- Closes the cable end of a portable power box and carries the gland that holds the supply cable.
- Datum: the centre of the opening, on the outer face of the box wall.
- Box wall: 52 mm round opening in a flat seat 76 mm wide and 77 mm high. Holes for 3.9 x 16 mm screws lie on a 60 mm square and are 13 mm deep.
- Sponge ring between cover and wall: 52 mm inside, 62 mm outside, 3 mm thick, to be pressed to 2 mm.
- Cable gland on the opening's axis: M20 x 1.5 thread, 9 mm long, hexagon 24 mm across flats on the outside.
- Up to 10 mm behind the wall's outer face is free inside the opening.
- The cable pulls with 96 N, also sideways.
- 20,000 a year, for outdoor use at −25 to +40 °C and IP44, with drops and kicks.

A cable pull of 96 N arrives at the middle of a plate that is held only at its corners, so the stiffness goes round the gland. The cover is injection moulded in flame-retardant impact polypropylene, which stays tough in the cold.

- **Gland boss:** the plate is 2.5 mm thick, less than two turns of M20 x 1.5. A 26 mm boss makes the thread 9 mm long, six turns.
- **Ribs:** eight ribs, 6.5 mm high, tie the boss to the pilot ring. At 1.6 mm they are thinner than the plate, which limits sink marks outside.
- **Pilot:** 51.4 mm across, it centres cover and sponge in the 52 mm opening.
- **Seal:** a raised ring from 54 to 60 mm presses the sponge to 2 mm, 33%. The rim and four screw posts then stand on the box, so tighter screws neither crush the sponge nor bend the plate.
- **Screws:** on their 60 mm square they lie outside the sponge and need no seal. Through 4.8 mm of cover they reach 11.2 mm into the box.

The part in FreeCAD (millimetres):

```python
"""End cover. Shuts the opening at the box's cable end; ribs tie the cable gland's boss to the pilot."""

import FreeCAD as App
import Part
from FreeCAD import Vector
from math import radians, tan

draft = 1
slope = tan(radians(0.6))  # draft of posts, tubes and screw holes
opening_d = 52
flange_hole = 4.4
flange = 75
flange_r = 5
centres = 60
sink_d = 8
plate_t = 2.5
rim_t = 1.8
gasket_room = 2
cover_t, gland_d, gland_thread = 4.8, 20, 9


def post(d, root, tip):
    """A drafted post or core pin, d across at its root."""
    height = abs(tip - root)
    return Part.makeCone(d / 2, d / 2 - height * slope, height, Vector(0, 0, root), Vector(0, 0, tip - root))


def tube(d, bore, root, tip):
    """A tube whose wall thins toward its tip."""
    height = abs(tip - root)
    core = Part.makeCone(bore / 2, bore / 2 + height * slope, height, Vector(0, 0, root), Vector(0, 0, tip - root))
    return post(d, root, tip).cut(core)


def rounded_square(side, r, z):
    """The outline of a square with rounded corners, centred on z."""
    c = side / 2 - r
    corners = [(c, c, 0), (-c, c, 90), (-c, -c, 180), (c, -c, 270)]
    arcs = [Part.makeCircle(r, Vector(x, y, z), Vector(0, 0, 1), a, a + 90) for x, y, a in corners]
    edges = []
    for i, arc in enumerate(arcs):
        edges.append(Part.makeLine(arcs[i - 1].Vertexes[-1].Point, arc.Vertexes[0].Point))
        edges.append(arc)
    return Part.Wire(edges)


def drafted_square(side, r, height):
    """A rounded square block on the XY plane, narrowing upward."""
    lean = height * tan(radians(draft))
    return Part.makeLoft([rounded_square(side, r, 0), rounded_square(side - 2 * lean, r - lean, height)], True, True)


def flange_plate(thickness, hollow):
    """The square flange. Its rim and four posts stand on the box and limit the gasket's squeeze."""
    plate = drafted_square(flange, flange_r, thickness)
    top_edges = [e for e in plate.Edges if e.CenterOfMass.z > thickness - 0.01]
    plate = plate.makeFillet(1.5, top_edges)
    plate = plate.cut(drafted_square(flange - 2 * rim_t, flange_r - rim_t, hollow))
    places = [Vector(x, y, 0) for x in (-centres / 2, centres / 2) for y in (-centres / 2, centres / 2)]
    plate = plate.multiFuse([post(sink_d + 0.4, hollow, 0).translated(p) for p in places])
    plate = plate.cut([post(flange_hole + 0.1, 0, thickness).translated(p) for p in places])
    return plate.removeSplitter()


def gasket_seat(root, tip):
    """The ring that presses the gasket, and the pilot that centres gasket and flange in the box's opening."""
    return [tube(opening_d + 8, opening_d + 2, root, gasket_room), tube(opening_d - 0.6, opening_d - 3.2, root, tip)]


def rib_outline(length, width, z):
    """A rib's rectangle at height z, on the +x side."""
    x, dx, dy = opening_d / 2 - 8, length / 2, width / 2
    return Part.makePolygon([
        Vector(x - dx, -dy, z),
        Vector(x + dx, -dy, z),
        Vector(x + dx, dy, z),
        Vector(x - dx, dy, z),
        Vector(x - dx, -dy, z),
    ])


inside, tip = cover_t - plate_t, cover_t - gland_thread
lean = (inside - tip) * tan(radians(draft))
rib = Part.makeLoft([rib_outline(14, 1.6, inside), rib_outline(14 - 2 * lean, 1.6 - 2 * lean, tip)], True, True)
ribs = [rib.rotated(Vector(0, 0, 0), Vector(0, 0, 1), i * 45) for i in range(8)]

cover = flange_plate(cover_t, inside)
cover = cover.multiFuse([*gasket_seat(inside, tip), post(gland_d + 6, inside, tip), *ribs])
cover = cover.cut(Part.makeCylinder(gland_d / 2, 2 * gland_thread, Vector(0, 0, -gland_thread)))  # M20 x 1.5 for the gland

result = cover.removeSplitter()
Part.show(result)
```
